Twenty-four stiff wire ends, 0.6 mm thick, stand up from a wound stator and must all find their holes when a ring-shaped circuit board is lowered on them. This part leads them in and carries the board.

Datum: the stator's axis, and z = 0 on the tips of twelve insulating guards at radius 24.5 to 25.6, on which the part rests. The wires stand at radius 23.5, 6° to either side of every 30° mark. Coil heads reach z = -0.1.

The board is 52.4 outside, 35 inside and 1 thick, with 1 mm holes for the wires. It also has three 1.5 mm holes at radius 23.5, at 45°, 165° and 285°, for locating. Three leads, 1.2 thick, leave it at radius 19.2 and may hang down a little.

The whole goes into a metal bore of 53 and is then covered in resin to 1 mm above the board. Winding temperatures apply. Yearly need: 50,000.

Twenty-four funnels in one thin insulating ring are a moulding's job. PBT-GF30 insulates and holds its shape at soldering and potting.

The ring is 1.2 mm thick. Each funnel narrows from 2.4 to 0.8 mm, so it catches a wire that stands up to 0.9 mm off and delivers it within 0.1 mm, well inside the board's 1 mm hole. All funnels open toward the parting face, so the tool needs no slides.

The outside is 52.4 mm, as the board's, with 0.3 mm to the metal bore. A gate's stub could foul that gap, so the gate sits on a flat 0.6 mm deep. The inside is 42 mm, which keeps 1.2 mm from the leads.

Three tapered pegs, 1.4 mm at the root and 1.4 mm high, locate the board. They end 0.4 mm above it, under the resin, and stand midway between teeth, clear of the wires.

The model, in build123d:

```python
"""Wire guide. Carries the connection board on three pegs, and funnels the 24 wire ends into its holes."""

import math
from build123d import *

GATE_FLAT = 0.6  # a moulding that goes into a bore is gated on a flat this deep, so that the vestige clears the bore
SLOTS = 12
WIRE_END_R = 23.5
WIRE_END_ANGLE = 6
GUIDE_BORE, GUIDE_T, FUNNEL_D, FUNNEL_END_D, GUIDE_PEG_H, GUIDE_PEG_ANGLES = 42, 1.2, 2.4, 0.8, 1.4, (45, 165, 285)
RING_BOARD_D = 52.4
PEG_D = 1.4
ON_BASE = (Align.CENTER, Align.CENTER, Align.MIN)


def polar(r, degrees):
    return r * math.cos(math.radians(degrees)), r * math.sin(math.radians(degrees))


def level(z):
    return Plane.XY.offset(z)


def ring(outside, inside, z=0):
    with BuildSketch(level(z)) as sketch:
        Circle(outside / 2)
        Circle(inside / 2, mode=Mode.SUBTRACT)
    return sketch.sketch


HALF_SLOT = 180 / SLOTS
WIRE_END_SPOTS = [polar(WIRE_END_R, 2 * HALF_SLOT * k + a) for k in range(SLOTS) for a in (-WIRE_END_ANGLE, WIRE_END_ANGLE)]
GUIDE_PEG_SPOTS = [polar(WIRE_END_R, a) for a in GUIDE_PEG_ANGLES]


def wire_funnels():
    with BuildPart() as funnels:
        with Locations(*WIRE_END_SPOTS):
            Cone(FUNNEL_D / 2, FUNNEL_END_D / 2, GUIDE_T, align=ON_BASE)
    return funnels.part


GUIDE_FLAT_AT = RING_BOARD_D / 2 - GATE_FLAT


def guide_outline():
    """A ring with a flat for its gate."""
    with BuildSketch() as sketch:
        add(ring(RING_BOARD_D, GUIDE_BORE))
        split(bisect_by=Plane.YZ.offset(GUIDE_FLAT_AT), keep=Keep.BOTTOM)
    return sketch.sketch


with BuildPart() as guide:
    extrude(guide_outline(), GUIDE_T)
    add(wire_funnels(), mode=Mode.SUBTRACT)
    with Locations(level(GUIDE_T)), Locations(*GUIDE_PEG_SPOTS):
        Cone(PEG_D / 2, PEG_D / 2 - 0.1, GUIDE_PEG_H, align=ON_BASE)

result = guide.part
```
